- Covers a third of a gantry beam's front, hides the wheels behind it and carries the owner's lettering.
- The beam's face is 100 high, and 5,000 long between the legs. Heights are from its lower edge.
- M6 threads in the beam: rows at 42 and 79, in columns at −772, −484, −196, 92, 380, 668 and 776 from the panel's middle. On some thirds the columns are mirrored.
- Wheel flanges reach up to 258. A moving cable chain passes 5 behind the beam's front plane. Below a height of 300 it stays within 650 of the beam's middle.
- A hand may lean on the top edge with 50 N; the panel must not touch the chain.
- 90 a year. Sheets up to 2 m can be cut.

A third of 5,000 is 1,667, so each panel is 1,664 long and leaves a 3 mm joint. It is 240 high and hangs from 27 to 267, which puts its top 9 above the wheel flanges.

The upper 188 mm reach past the top screw row. If a 300 mm width resists the hand, 2 mm steel bends by 50 × 188³/(3 × 210,000 × 200) = 2.6 mm, about half the room to the chain. At a panel's end only half that width resists, and the edge gives 5.3 mm. The chain doesn't pass there: below the panel's top it stays 180 clear of the middle panel's ends, and never runs behind the outer panels. That lets me keep a flat sheet without a folded edge, and the front stays smooth for the lettering.

The fourteen holes are 7 mm for M6 screws, so small errors along the beam don't matter. With no folds or countersinks the panel has no front or back, and turned half round it fits the mirrored columns too. It is laser-cut from S235 and painted.

CAD program (CadQuery, mm):

```python
"""Fascia panel, drawn flat with Y up.

The origin is the panel's middle, 147 above the beam's lower edge; FASCIA_ROWS count from the panel's own lower edge.
"""

import cadquery as cq

FASCIA_X, FASCIA_Y, FASCIA_T = 1664, 240, 2
FASCIA_COLUMNS, FASCIA_ROWS = (-772, -484, -196, 92, 380, 668, 776), (15, 52)
hole_diameter = 7
points = [(u, v - FASCIA_Y / 2) for u in FASCIA_COLUMNS for v in FASCIA_ROWS]
corner = 1

result = (
    cq.Workplane("XY")
    .rect(FASCIA_X, FASCIA_Y)
    .extrude(FASCIA_T)
    .edges("|Z")
    .fillet(corner)
    .cut(
        cq.Workplane("XY")
        .pushPoints(points)
        .circle(hole_diameter / 2)
        .extrude(FASCIA_T)
    )
)
```
